We need the pin on which a planet gear turns in a robot's leg drive. Three sit in each carrier, 21.6 mm from its axis, and we use 1,350 a year.

Measure from the carrier's rear face. Forward of it, the carrier has a 7.97 mm hole, 16.5 mm long; a link is bolted flat on the far side, so nothing may stand out there. Behind it, the planet starts at 0.3 mm and is 10 mm wide. A needle bearing, 12 mm outside and just as wide, is pressed into the planet; it has no inner ring and needs an 8 mm track. A fixed sheet-metal wall stands 12 mm behind the face.

The pin must also keep planet and bearing from drifting backward. At the drive's peak of 120 N m each pin carries 120 / (3 x 0.0216) = 1.85 kN. The planet turns at up to about 330 rpm in grease.

The needles roll directly on the pin, so its surface must be hard while its core stays tough. That points to 16MnCr5, turned, case-hardened and ground to 8 mm.

In the 7.97 mm hole this is a press fit of 0.03 mm. The shank is 24 mm long: it sits about 13 mm deep in the carrier and stops 3 mm short of the output face, clear of the link. A 0.5 mm chamfer starts it in the hole.

A plain dowel would let the planet drift back, so the pin has a head 14 mm across, wider than the 12 mm bearing. It leaves the planet 0.5 mm of play between carrier and head. At 1 mm thick it still clears the wall by 0.5 mm.

The load acts 5.3 mm from the carrier: 1,850 x 5.3 = 9.8 N m. On an 8 mm section that is 195 MPa, which leaves room for planets that share the load unevenly.

The part in build123d (millimetres):

```python
"""Planet pin. z points forward, toward the output face; the carrier's rear face lies at z = -9.5."""

from types import SimpleNamespace
from build123d import *

LEAD = 0.5
LARGE = SimpleNamespace(
    name="Large", front="Large", nut="Large", motor="Large", own_gears=True, d=110, ratio=9, torque=(3.6, 10.2),
    pilot=90, plate=6, mount_m=4, mount_n=8, mount_pcd=101, mount_screw=10,
    face=7, boss=64, out_m=5, out_pcd=50, out_thread=12, spigot=30, recess=10, dowel=4, out_dowels=1,
    bearing=(70, 86, 8), nut_d=79, ring_d=87, ring_end=-21.5, planets=3, pin_d=8, pin_hole=7.97, pin_pcd=43.2, shank=8,
    case_m=3, case_pcd=103, case_seat=-3.2, case_screw=25, case_dowel=3, case_dowels=1, register=98, room=96.5, floor=-50.5, back=-53,
    stator=(56, 88, 18), winding=3, floor_gap=1, rotor_d=95.5, disc=(-22.6, -24.9), rotor_bearings=(6802, 6801), hub_top=-30.5, set_back=0)
LARGE.driver = SimpleNamespace(name="Large", cover_d=80, cover_h=13.8, cover_grip=8, board_d=68, screw_pcd=62, lead_pcd=63, socket_y=11,
                               pad=(13, 38), pad_x=-19.5, feeds={"J1": "+48V", "J2": "+48V"})
GEAR_TOP = -9.8
GEAR_W = 10
NEEDLE_D = 12
PLANET_PIN_SPAN, PLANET_PIN_HEAD = (GEAR_TOP - GEAR_W - 0.2, 4), 1


def outline(corners, radius=0):
    """A closed sketch through corners, rounded if a radius is given."""
    with BuildSketch() as sketch:
        turn = sum(a[0] * b[1] - a[1] * b[0] for a, b in zip(corners, [*corners[1:], corners[0]]))
        Polygon(*(corners if turn > 0 else corners[::-1]), align=None)
        if radius:
            fillet(sketch.vertices(), radius)
    return sketch.sketch


def chamfered(corners):
    """The points of an outline in which a third figure chamfers its corner."""
    points = []
    for before, corner, after in zip([corners[-1], *corners], corners, [*corners[1:], corners[0]]):
        here = Vector(corner[:2])
        points += [here + (Vector(o[:2]) - here).normalized() * corner[2] for o in (before, after)] if corner[2:] else [here]
    return [(p.X, p.Y) for p in points]


def turned(corners, mode=Mode.ADD, at=Location()):
    """Revolves a half section of (radius, z) corners about z."""
    revolve(at * (Plane.XZ * outline(chamfered(corners))), Axis.Z.located(at), mode=mode)


(head, tip), r = PLANET_PIN_SPAN, LARGE.pin_d / 2
with BuildPart() as pin:
    turned([(0, head - PLANET_PIN_HEAD), (NEEDLE_D / 2 + 1, head - PLANET_PIN_HEAD, 0.3), (NEEDLE_D / 2 + 1, head), (r, head), (r, tip, LEAD), (0, tip)])

result = pin.part
```
